This plate is the floor of a 20 kg quadcopter's centre frame, 400 a year, and must carry 120 N of lift 640 mm out on two opposite arms. Measured from its centre, nose toward −y, it takes: on each diagonal, arm clamps at 100 and 146 mm, each with two M3 screws, one 18.5 mm anticlockwise and 3.5 mm outward, the other opposite, and a 3 mm pin's tail at 100 mm; leg sockets screwed from below, M3, at (±108, ±45 and ±81) and (±98, ±51 and ±75); a circuit board on M3 screws from above, 52.3 mm out on both axes; M3 pillars at (±112, ±20); spacers with 5.2 mm spigots at (±20, ±114); and a radio underneath on M3 screws at (±29, −66 and −98). Leads pass within 25 mm of (±80, 0) and at (−46, 106), a lamp reaches in from the rear to y = 117, and the surrounding shell is 255 mm square inside, its corners cut 159 mm from the centre.

Everything here fastens to one flat level, so a laser-cut sheet does the job without bends. The clamps put high local bending into it, which is why I choose 2 mm 7075-T6 and not a softer alloy.

The outline is a 248 mm octagon with corners 154 mm from the centre. It carries the outer clamps and clears the shell.

Sockets and board are screwed from one side only, so their 20 holes are 4.2 mm for press nuts. These must be the hardened stainless kind, as 7075-T6 is too hard for common ones to clinch in. The other M3 holes are 3.4 mm, and the spigots get 5.5 mm.

Windows save mass where no screw lands: 80 mm square in the middle, 34 x 56 mm at the sides, 44 x 32 mm at front and rear. The strips left between them, 27 and 22 mm wide, hold the board's nuts. The side windows also pass the leads, a 30 x 20 mm window takes the battery cables, and a notch 24 mm wide clears the lamp. All windows have rounded corners.

The part in CadQuery (millimetres):

```python
"""Lower plate. Carries the arms, the legs and the electronics."""

from math import cos, radians, sin, tan
import cadquery as cq

ARM_Z = 405
HEADING = -45
PLATE_T = 2
CLEAR = {2: 2.4, 2.5: 2.9, 3: 3.4, 4: 4.5}
PRESS_NUT_D = 4.2
FRAME_HALF, PLATE_HALF, PLATE_CORNER = 18, 124, 154
CLAMP_RS = (100, 146)
CLAMP_BOLT = 18.5
CLAMP_STAGGER = 3.5
CLAMP_SCREWS = [(s * CLAMP_BOLT, s * CLAMP_STAGGER) for s in (1, -1)]  # across and along the arm
WINDOW_X, WINDOW_SIZE, MIDDLE_WINDOW, LAMP_NOTCH = 84, (34, 56), 80, (24, 32)
LEAD_WINDOW_AT, LEAD_WINDOW = (-45, 103), (30, 20)
END_WINDOW_Y, END_WINDOW = 78, (44, 32)
PILLARS = [(sx * 112, sy * 20) for sx in (1, -1) for sy in (1, -1)]
CANOPY_SCREWS = [(sx * 20, sy * 114) for sx in (1, -1) for sy in (1, -1)]
SPACER_HOLE = 5.5
BOARD_HOLE = 37
STACK = [(sx * BOARD_HOLE, sy * BOARD_HOLE) for sx in (1, -1) for sy in (1, -1)]
RADIO_Y = -82
RADIO_HOLES = (58, 32)
SPLAY = 17
TRACK = 452
LEG_Y = 63
SLEEVE_D = 38
SKID_Z = SLEEVE_D / 2 - ARM_Z
SOCKET_SCREWS = [(-6, 18), (-16, 12), (-16, -12), (-6, -18)]
PLATE_Z = -FRAME_HALF - PLATE_T
SOCKET_X = TRACK / 2 - (PLATE_Z - SKID_Z) * tan(radians(SPLAY))
RADIO_SCREWS = [(sx * RADIO_HOLES[0] / 2, RADIO_Y + sy * RADIO_HOLES[1] / 2) for sx in (1, -1) for sy in (1, -1)]
GEAR_SIDES = [(1, 1), (1, -1), (-1, 1), (-1, -1)]


def turn(x, y, angle):
    c, s = cos(radians(angle)), sin(radians(angle))
    return x * c - y * s, x * s + y * c


def octagon(half, corner, radius):
    """A square whose corners are cut at that distance from its middle."""
    diamond = (
        cq.Workplane("XY")
        .transformed(rotate=(0, 0, 45))
        .rect(2 * corner, 2 * corner)
        .extrude(PLATE_T)
    )
    return (
        cq.Workplane("XY")
        .rect(2 * half, 2 * half)
        .extrude(PLATE_T)
        .intersect(diamond)
        .edges("|Z")
        .fillet(radius)
    )


def window(points, size, radius):
    return cq.Workplane("XY").pushPoints(points).rect(*size).extrude(PLATE_T).edges("|Z").fillet(radius)


LOWER_BOLTS = [turn(r + along, across, 45 + 90 * k) for k in range(4) for r in CLAMP_RS for across, along in CLAMP_SCREWS]
SOCKET_BOLTS = [(sx * (SOCKET_X + x), sy * LEG_Y + sx * y) for sx, sy in GEAR_SIDES for x, y in SOCKET_SCREWS]
STACK_BOLTS = [turn(x, y, -HEADING) for x, y in STACK]

plate = (
    octagon(PLATE_HALF, PLATE_CORNER, 6)
    .cut(window([(0, PLATE_HALF)], LAMP_NOTCH, 3))
    .cut(window([(WINDOW_X, 0), (-WINDOW_X, 0)], WINDOW_SIZE, 8))
    .cut(window([(0, 0)], (MIDDLE_WINDOW, MIDDLE_WINDOW), 12))
    .cut(window([(0, END_WINDOW_Y), (0, -END_WINDOW_Y)], END_WINDOW, 8))
    .cut(window([LEAD_WINDOW_AT], LEAD_WINDOW, 6))
)
plate = (
    plate.pushPoints(STACK_BOLTS + SOCKET_BOLTS)
    .circle(PRESS_NUT_D / 2)
    .cutBlind(PLATE_T)
    .pushPoints(CANOPY_SCREWS)
    .circle(SPACER_HOLE / 2)
    .cutBlind(PLATE_T)
    .pushPoints(LOWER_BOLTS + PILLARS + RADIO_SCREWS)
    .circle(CLEAR[3] / 2)
    .cutBlind(PLATE_T)
    .pushPoints([turn(CLAMP_RS[0], 0, 45 + 90 * k) for k in range(4)])  # for the dowels' tails
    .circle(CLEAR[3] / 2)
    .cutBlind(PLATE_T)
)

result = plate
```
